Where a conveyor's bed is bolted to its two end sections, each of the four channel ends needs a face to bolt against, and one part should suit all four, at 1,200 a year. The channel is 108 mm high, 41.3 mm deep and 3.04 mm thick, with inside corner radii of 3.04 mm; measured from its inner face and middle height, two M10 bolts sit 22.2 mm out, 24 mm above and below the middle, and at the tail a 15.9 mm take-up screw turns and travels lengthwise midway between them. Belt tension presses each joint together with up to 1.14 kN and the goods shear it with up to 0.94 kN, indoors and dry at 5 to 40 °C.

A flat plate across the channel's mouth gives the bolts their face. It is laser cut from 4.76 mm S235, 38.2 mm wide and 100.9 mm high, to lie between the flanges and against the web and be welded along three edges. The flanges stand 108 - 2 × 3.04 = 101.9 mm apart, and a plate of that full height would have no play, so a channel bent slightly tight wouldn't take it. The plate is therefore 1 mm lower, which leaves 0.5 mm at the top and bottom edges each, gaps that the welds bridge. Its outer edge ends flush with the flanges.

The two corners at the web are cut off by 4 mm. Square corners would strike the channel's 3.04 mm inside radii and hold the plate off the web.

The bolt holes are 11 mm. If these two bolts took all the shear, each would bear on the plate with 940 / 2 / (10 × 4.76) = 10 MPa. The 22 mm eye between them leaves 3 mm all round the take-up screw.

Holes and corners are symmetrical about the middle height, so the same plate, turned over, serves left and right. At the drive end the eye is simply unused.

The part in CadQuery (millimetres):

```python
"""Butt coupling. Welded into a channel's end; x counts outward from the frame's inner face."""

import cadquery as cq

INCH = 25.4
GAUGE = 3.04  # 11 gauge
PLATE = 4.76
HOLE_M10 = 11
CHANNEL_H = 108
TOP_V, BOTTOM_V = CHANNEL_H / 2, -CHANNEL_H / 2
FLANGE_W = 1.625 * INCH
BOLT_OUT = 0.875 * INCH  # the line of the holes in all flanges
COUPLING_EYE, COUPLING_BOLT_V, COUPLING_CORNER = 22, 24, 4
COUPLING_PLAY = 0.5  # to each flange, for a channel bent slightly tight; the welds bridge it

coupling = (
    cq.Workplane("XY")
    .moveTo(GAUGE, BOTTOM_V + GAUGE + COUPLING_PLAY)
    .lineTo(FLANGE_W, BOTTOM_V + GAUGE + COUPLING_PLAY)
    .lineTo(FLANGE_W, TOP_V - GAUGE - COUPLING_PLAY)
    .lineTo(GAUGE, TOP_V - GAUGE - COUPLING_PLAY)
    .close()
    .extrude(PLATE)
    .edges("|Z and <X")
    .chamfer(COUPLING_CORNER)
)

eye = cq.Workplane("XY").center(BOLT_OUT, 0).circle(COUPLING_EYE / 2).extrude(PLATE)
bolts = (
    cq.Workplane("XY")
    .center(BOLT_OUT, 0)
    .rarray(1, 2 * COUPLING_BOLT_V, 1, 2)
    .circle(HOLE_M10 / 2)
    .extrude(PLATE)
)

result = coupling.cut(eye).cut(bolts)
```
